- Last gear of a drive that turns a fine screw 150° each way, and carrier of the magnet that marks its middle position.
- Screw: steel, with a knurled seat 2.5 mm in diameter and 4 mm long at its lower end, under a 4.5 mm collar. The gear must neither slip nor shift on it.
- Pitch 0.35 mm, so the gear rises and falls 0.15 mm with the screw.
- Driving pinion: acetal, 15 teeth, module 0.5, pressure angle 20°, 13 mm away, 0.1 mm backlash per pair. Measured up from the screw's lower end, its teeth run from 0.4 mm below to 3.1 mm above.
- Magnet: 3 × 1 mm, facing up, 6 mm from the axis. A sensor lies above it, 5 mm over the screw's lower end.
- Tooth load under 1 N.
- Two per machine, 40,000 a year.

Thirteen millimetres from a 15-tooth pinion, module 0.5 gives 37 teeth. The gear is injection-moulded in PA6, which runs well against acetal and is tough enough to be pressed onto a knurl.

The bore is 2.42 mm on a 2.5 mm seat. That stretches the hub by 3% at the bore, which nylon stands and a brittle plastic might not. The hub is 5 mm across and 4 mm long, the full length of the seat, so it stops against the collar and its height is set without a gauge.

The toothed disc is 2.2 mm thick. Its whole width stays on the pinion through the 0.15 mm of rise and fall.

The magnet drops into a pocket 3.1 mm across and 1 mm deep, and lies flush. With 0.1 mm of play it would fall out when the machine is tipped, so it is glued in. It has 1.2 mm of plastic under it and about 1 mm to the tooth roots. The gate is on the opposite, free face.

The model, in FreeCAD:

```python
"""Output gear."""

from math import acos, cos, degrees, pi, radians, sin, tan

import FreeCAD as App
import Part
from FreeCAD import Vector

MODULE = 0.5
WHEEL = 37
BACKLASH = 0.1
HOME_RADIUS = 6


def polar(r, angle, z):
    return Vector(r * cos(radians(angle)), r * sin(radians(angle)), z)


def spur(teeth, depth):
    """Involute teeth, one of them on +x."""
    pitch = MODULE * teeth / 2
    base, root, tip = pitch * cos(radians(20)), pitch - 1.25 * MODULE, pitch + MODULE

    def point(r, side, tooth):
        roll = [tan(a) - a for a in (radians(20), acos(min(base / r, 1)))]
        angle = 360 * tooth / teeth + side * degrees((pi * MODULE - BACKLASH) / 4 / pitch + roll[0] - roll[1])
        return polar(r, angle, depth[0])

    outline = []
    for k in range(teeth):
        outline += [
            Part.Arc(point(root, -1, k), point(pitch, -1, k), point(tip, -1, k)).toShape(),
            Part.LineSegment(point(tip, -1, k), point(tip, 1, k)).toShape(),
            Part.Arc(point(tip, 1, k), point(pitch, 1, k), point(root, 1, k)).toShape(),
            Part.LineSegment(point(root, 1, k), point(root, -1, (k + 1) % teeth)).toShape(),
        ]
    return Part.Face(Part.Wire(outline)).extrude(Vector(0, 0, depth[1] - depth[0]))


gear = spur(WHEEL, (0, 2.2))
gear = gear.cut(Part.makeCylinder(3.1 / 2, 2, Vector(-HOME_RADIUS, 0, 2.2 - 1)))
gear = gear.fuse(Part.makeCylinder(5 / 2, 4 - 2.2, Vector(0, 0, 2.2)))
gear = gear.cut(Part.makeCylinder(2.42 / 2, 6, Vector(0, 0, -1)))

result = gear
Part.show(result)
```
